Two of these in each release cylinder press the plungers of limit switches, and each is set once by a fitter.
- Carrier: a 2.5 mm steel plate with M6 threads 18 mm apart. One dog points down, the other up.
- A lock nut 3 mm high jams against the plate on the side away from the dog's face. A nut 5.2 mm high, 10 mm across flats, is fixed on the far end for turning.
- Switch plunger: 7.8 mm across with a 3 mm tip. The carrier can twist, moving the dog up to 3.5 mm sideways.
- Adjustment: 3 mm or more toward and away from the switch where the plate allows.
- Force at most 100 N. Coolant mist. 8,000 a year.

A head 20 mm across still covers the plunger's tip when the carrier has twisted by 3.5 mm. It can't grow much: the neighbouring dog's end nut reaches to 12.2 mm from this axis, and the head takes 10 of them. It is 4 mm thick.

Under the head are 18 mm of M6. Plate, lock nut and end nut use 10.7 mm, so 7.3 mm are left to share between the two directions of setting.

The force is small and the number is 8,000 a year, so the choice is the steel that turns fastest. 11SMnPb30 comes off a bar lathe complete, with a 1.6 mm relief that lets the thread run up to the head. Nickel plating keeps the mist off. The rims are chamfered by 0.8 mm.

The part in FreeCAD (millimetres):

```python
"""Switch dog."""

import FreeCAD as App
import Part
from FreeCAD import Vector

DOG_D = 20
DOG_H = 4
DOG_L = 22
DOG_THREAD = 6


def turned(*points):
    """A solid of revolution about z through (diameter, z) points."""
    section = [Vector(d / 2, 0, z) for d, z in points]
    face = Part.Face(Part.makePolygon(section + section[:1]))
    return face.revolve(Vector(0, 0, 0), Vector(0, 0, 1), 360)


RELIEF_D = DOG_THREAD - 1.4
RELIEF_TOP = DOG_H + 1.6
DOG = [
    (DOG_D - 1.6, 0),
    (DOG_D, 0.8),
    (DOG_D, DOG_H - 0.8),
    (DOG_D - 1.6, DOG_H),
    (RELIEF_D, DOG_H),
    (RELIEF_D, RELIEF_TOP),
    (DOG_THREAD, RELIEF_TOP),
    (DOG_THREAD, DOG_L - 0.7),
    (DOG_THREAD - 1.4, DOG_L),
]

result = turned((0, 0), *DOG, (0, DOG_L))
Part.show(result)
```
